- Carries one wheel of a sewer crawler and takes its torque from a gear train in the hull's flank.
- Datum: the inner face of the inner bearing, measured outward.
- Bearings 15 x 28 x 7 at 0 to 7 mm and 15.3 to 22.3 mm.
- Gear pocket from 7 to 15 mm, 20.6 mm in radius. It meshes with 30-tooth gears, module 1.25, 20 degrees, at 37.5 mm centres.
- Rotary seal 15 x 26 x 7 from 23.3 to 30.3 mm, with dirty water beyond it.
- The wheel has a 12 mm square bore from 31.5 to 38 mm and is clamped by a central M6 screw and washer.
- Peak torque 11 N m; 235 N of wheel load at up to 37 mm.
- Turns at 42 rpm in both directions.
- Make 720 a year.

The seal lip needs a hard, ground surface that stands in sewage, and the gear needs hard teeth. Stainless 420 does both; 304 would not harden. It rusts sooner than 304, which I accept.

I make gear and shaft one piece. A separate gear would need a key or press joint inside a pocket only 8 mm wide. The blank is turned, the square milled, the teeth hobbed, then gear and journals are induction hardened and ground. The gear has 30 teeth on a 7 mm face, which leaves 0.5 mm to each pocket wall.

The journals are 15.01 mm for a press fit. An 18 mm shoulder lies between the bearings, and the outer one stands 0.3 mm off it. That gap takes up the thickness, as rolled, of the side plate that sets the outer bearing's place; it is no end float, as both inner rings are pressed on.

The square is 11.94 mm across flats with its corners left at the journal's diameter, so bearings and seal pass over it. At 11 N m its flats see about 65 MPa. The shaft ends 0.3 mm inside the wheel's face, so the M6 screw clamps the wheel and not the shaft.

The model, in FreeCAD:

```python
"""Axle. z runs outward from the crawler's middle plane; the brief's datum lies at z = 24."""

import FreeCAD as App
import Part
from FreeCAD import Vector
from math import acos, cos, degrees, pi, radians, sin, tan

GEAR_M, GEAR_Z = 1.25, 30
WALL, PLATE = 31, 39  # floor of the gear pocket, seat of the side plate
GEAR_FACE = (31.5, 38.5)
SQUARE, SQUARE_Y = 12, (55.5, 62)
PITCH = {1.6: 0.35, 2: 0.4, 2.5: 0.45, 3: 0.5, 4: 0.7, 5: 0.8, 6: 1}
Z = Vector(0, 0, 1)


def polar(r, angle):
    return r * cos(radians(angle)), r * sin(radians(angle))


def outline(points):
    """A face through the points (x, z)."""
    corners = [Vector(x, 0, z) for x, z in points]
    return Part.Face(Part.makePolygon(corners + corners[:1]))


def spur(module, teeth, z, backlash=0.08, shift=0, addendum=1):
    """The face of a 20 degree involute gear at height z, with a tooth on +x."""
    pitch_r = module * teeth / 2
    base, root, tip = pitch_r * cos(radians(20)), pitch_r + (shift - 1.25) * module, pitch_r + (shift + addendum) * module
    thick = module * (pi / 2 + 2 * shift * tan(radians(20))) - backlash
    involute = lambda r: tan(acos(base / r)) - acos(base / r)
    half = lambda r: degrees(thick / 2 / pitch_r + involute(pitch_r) - involute(max(r, base)))
    foot, edges = max(base, root), []
    for k in range(teeth):
        at = lambda r, way, step=0: Vector(*polar(r, (k + step) * 360 / teeth + way * half(r)), z)
        if foot > root:
            edges.append(Part.makeLine(at(root, -1), at(foot, -1)))
        edges.append(Part.Arc(at(foot, -1), at((foot + tip) / 2, -1), at(tip, -1)).toShape())
        edges.append(Part.Arc(at(tip, -1), at(tip, 0), at(tip, 1)).toShape())
        edges.append(Part.Arc(at(tip, 1), at((foot + tip) / 2, 1), at(foot, 1)).toShape())
        if foot > root:
            edges.append(Part.makeLine(at(foot, 1), at(root, 1)))
        edges.append(Part.Arc(at(root, 1), at(root, 0, 0.5), at(root, -1, 1)).toShape())
    return Part.Face(Part.Wire(edges))


def tapped(size, depth):
    """A blind thread, drilled three pitches deeper."""
    core, floor = (size - PITCH[size]) / 2, depth + 3 * PITCH[size]
    section = [(size / 2, depth), (core, depth), (core, floor), (0, floor + core * tan(radians(20)))]
    points = [(0, 0), (size / 2, 0), *[(r, -d) for r, d in section]]
    return outline(points).revolve(Vector(0, 0, 0), Z, 360)


def journal(d):
    """The radius of a k5 or m5 shaft for a bearing of that bore."""
    return d / 2 + (0.004 if d < 10 else 0.005)


def square(flats, z):
    return Part.makePlane(flats, flats, Vector(-flats / 2, -flats / 2, z))


def flats(shape, z):
    """What lies outside that section."""
    return square(60, z).cut(shape)


def make_axle():
    r, end = journal(15), SQUARE_Y[1] - 0.3
    profile = outline([(0, WALL - 7), (7, WALL - 7), (r, WALL - 6.5), (r, WALL), (9, WALL), (9, PLATE), (r, PLATE), (r, end - 1.5), (6.8, end), (0, end)])
    axle = profile.revolve(Vector(0, 0, 0), Z, 360)
    gear = spur(GEAR_M, GEAR_Z, GEAR_FACE[0]).extrude(Z * (GEAR_FACE[1] - GEAR_FACE[0]))
    axle = axle.fuse(gear).removeSplitter()
    axle = axle.cut(flats(square(SQUARE - 0.06, SQUARE_Y[0]), SQUARE_Y[0]).extrude(Z * 10))
    axle = axle.cut(tapped(6, 12).translated(Vector(0, 0, end)))
    return axle.removeSplitter()


result = make_axle()
Part.show(result)
```
